This fixed shaft is the pivot of a robot's shoulder: the arm and a rocker swing on it while it stands still in 30 mm bores through two cheeks, each 26 mm thick, with inner faces 210 mm apart. From the middle, the rocker's bearings sit at about 26.5 mm and the arm's taper rollers at about 63.5 mm on either side, all with 30 mm bores, and each may load the shaft with up to 5.5 kN. Caps on the cheeks' outer faces, 262 mm apart, are to clamp the bearing rings and spacers between the cheeks, and 250 shafts are needed a year.

If all four bearings push the same way, the worst moment is 5.5 × (78.5 + 41.5) = 660 N m, taking the cheeks as simple supports at their inner faces. On 30 mm that is 660,000 / 2,651 = 249 MPa. It is an upper bound, because the peaks do not fall together, and a plain solid steel shaft carries it.

I therefore keep one diameter from end to end, with no steps to raise the stress. Hardened shaft steel is sold ground to h6, which already suits the bearing bores, so only the ends need work.

The length is 261.4 mm, 0.3 mm short of each cheek's outer face, so that the caps seat on the cheeks and not on the shaft. Each end has an M8 thread 22.4 mm deep. Even its tap drill stops inside the cheek, so the hole does not weaken the part that bends.

CAD program (build123d, mm):

```python
"""Shoulder shaft."""

import math
from build123d import *

THREAD = {2.5: (0.45, 2.05, 2.9, 4.5, 2), 3: (0.5, 2.5, 3.4, 5.5, 2.5), 4: (0.7, 3.3, 4.5, 7, 3), 5: (0.8, 4.2, 5.5, 8.5, 4),
          6: (1, 5, 6.6, 10, 5), 8: (1.25, 6.8, 9, 13, 6), 10: (1.5, 8.5, 11, 16, 8)}
CHEEK_W = 105
CHEEK_T = 26
PIN_COLLAR = 24
SHAFT_D = 30
CHEEK_OUT = CHEEK_W + CHEEK_T
FLIP = Rot(180, 0, 0)
DOWN = (Align.CENTER, Align.CENTER, Align.MAX)


def bored(d, deep):
    Cylinder(d / 2, deep, align=DOWN, mode=Mode.SUBTRACT)


def tapped(d, deep):
    """A blind thread, with its tap drill two pitches deeper."""
    bored(d, deep)
    bored(THREAD[d][1], deep + 2 * THREAD[d][0])


def top(z):
    return Pos(0, 0, z)


def broken(profile, edge=0.5):
    """A turned outline of (diameter, z) as (radius, z), its square outside corners chamfered."""
    points = [Vector(d / 2, z) for d, z in profile]
    turn = math.copysign(1, sum(a.cross(b).Z for a, b in zip(points, points[1:] + points[:1])))
    out = []
    for a, p, b in zip(points[-1:] + points, points, points[1:] + points[:1]):
        room = min((a - p).length, (b - p).length)
        square = abs((a - p).normalized().dot((b - p).normalized())) < 0.01
        if edge and p.X > 0 and square and turn * (p - a).cross(b - p).Z > 0 and room >= 2.4 * edge:
            out += [p + (a - p).normalized() * edge, p + (b - p).normalized() * edge]
        else:
            out.append(p)
    return [(p.X, p.Y) for p in (out if turn > 0 else out[::-1])]


def turned(profile, edge=0.5, mode=Mode.ADD):
    with BuildSketch(Plane.XZ) as half:
        Polygon(*broken(profile, edge), align=None)
    revolve(half.sketch, axis=Axis.Z, mode=mode)


half = CHEEK_OUT
collar = 0
d = SHAFT_D
screw = 8

end, seat_d = half - 0.3, d - 0.01
middle = [(PIN_COLLAR, -collar), (PIN_COLLAR, collar)] if collar else []
with BuildPart() as part:
    turned([(0, -end), (seat_d, -end), *([(seat_d, -collar), *middle, (seat_d, collar)] if collar else []), (seat_d, end), (0, end)])
    with Locations(top(end), top(-end) * FLIP):
        tapped(screw, 2.8 * screw)

result = part.part
```
